One per robot, 1,000 a year: the part that carries the upper body on the base. Positions are from the robot's axis, y ahead.

Below: four pillars with M6 threads at (±135, 100) and (±110, -135). A laser scanner ends 7 below the pillars' tops and must not be dazzled.

Above:
- Uprights with M6 threads at (-160, 55), (160, -45), (±95, -180).
- M4 standoff studs at (-156, 112), (±156, -75), (-45, 180), (±50, -178).
- Door pivot post with an M4 thread, at the centre.
- Lamp, M3, at (0, -208).
- Cable grommet 68 x 20 at (0, -179).

Body shells, inside radius 233 at the pillars' tops, narrowing by about 1.5 over the next 6: they slide onto 4 mm pins at (±40, ±219). Each has a foot 11.6 across that ends at (±186, 120), with a level M3 screw pointing inward.

The 50 kg payload, 490 N, may all come down on the pivot post.

490 N in the centre, carried by pillar rows 235 mm apart, makes 490 x 235 / 4 = 28.8 N m. Counting only 240 mm of width, a plate of 6.35 mm has a modulus of 1,613 mm³ and sees 18 MPa. It bends by about 0.4 mm.

The level shell screws also ask for thickness. They enter the plate's edge, where an M3 thread leaves 1.7 mm above and below; in 4.76 mm sheet it would leave 0.9 mm. A notch 17 mm wide lets each shell's foot reach its thread.

So it is a 6061 disc of 230 mm radius, laser cut, which leaves about 1.5 mm to the shells at its top edge. Clearance holes take the pillars, uprights and post, and threads take the standoffs and lamp. The pins' holes are reamed to 3.98 mm, so that the pins stay in by their press fit.

It is anodised black, since its underside faces the scanner's slot.

The part in CadQuery (millimetres):

```python
"""Body floor."""

import cadquery as cq

SIDES = (-1, 1)  # left, right
THICK = 6.35
CLEAR = {3: 3.4, 3.5: 3.9, 4: 4.5, 6: 6.6}  # clearance holes, ISO 273 medium
PITCH = {3: 0.5, 4: 0.7, 6: 1, 8: 1, 12: 1, 16: 1, 22: 1}  # ISO metric; from 8 on, fine threads
DOWEL = (4, 12)
DOWEL_GRIP = 0.02


def mirrored(*points):
    """Each point on the left and on the right."""
    return [(side * x, y) for x, y in points for side in SIDES]


SHELL_FOOT = (186, 120)
SHELL_PINS = [(40, 219), (40, -219)]
LINER_SCREWS = [(-156, 112), (-156, -75), (156, -75)]  # into standoffs
CABIN_RESTS = [(-45, 180), *mirrored((50, -178))]
FLOOR_R = 230
M3_THREAD = 7
WAIST_PILLARS = mirrored((135, 100), (110, -135))
UPRIGHTS = [(-160, 55), (160, -45), (-95, -180), (95, -180)]
TRUNK, TRUNK_Y = (64, 16), -179
TAIL_LAMP_SCREW = (0, -208)
FLOOR_TAPS = {4: [*LINER_SCREWS, *CABIN_RESTS], 3: [TAIL_LAMP_SCREW]}


def tap_drill_depth(d, length):
    """To the drill's point, under a thread of that length."""
    return round(length + 3 * PITCH[d] + 0.3 * d, 1)


def blind_thread(d, length, mouth, way):
    """The bore of a blind thread along x; way is 1 or -1."""
    core = d - PITCH[d]
    plane = cq.Workplane("YZ", origin=mouth)
    thread = plane.circle(d / 2).extrude(way * length)
    drill = cq.Workplane("YZ", origin=mouth).circle(core / 2)
    return thread.union(drill.extrude(way * (tap_drill_depth(d, length) - 0.25 * core)))


def pad(width, height, radius, *centres):
    """Rounded rectangles through the floor's thickness."""
    return (
        cq.Workplane("XY")
        .pushPoints(centres)
        .box(width, height, THICK, centered=(True, True, False))
        .edges("|Z")
        .fillet(radius)
    )


def trunk_slot(grow=0):
    return pad(TRUNK[0] + 2 * grow, TRUNK[1] + 2 * grow, 4 + grow, (0, TRUNK_Y))


foot_x, foot_y = SHELL_FOOT
floor = (
    cq.Workplane("XY")
    .circle(FLOOR_R)
    .extrude(THICK)
    .faces(">Z")
    .workplane(origin=(0, 0, 0))
    .pushPoints([*WAIST_PILLARS, *UPRIGHTS])
    .hole(CLEAR[6])
    .pushPoints([(0, 0)])
    .hole(CLEAR[4])
    .pushPoints(mirrored(*SHELL_PINS))
    .hole(DOWEL[0] - DOWEL_GRIP)
)
for d, points in FLOOR_TAPS.items():
    floor = floor.pushPoints(points).hole(d)

floor = floor.cut(pad(40, 17, 2, *mirrored((foot_x + 20, foot_y))))
for side in SIDES:
    floor = floor.cut(blind_thread(3, M3_THREAD, (side * foot_x, foot_y, THICK / 2), -side))
floor = floor.cut(trunk_slot(2))

result = floor
```
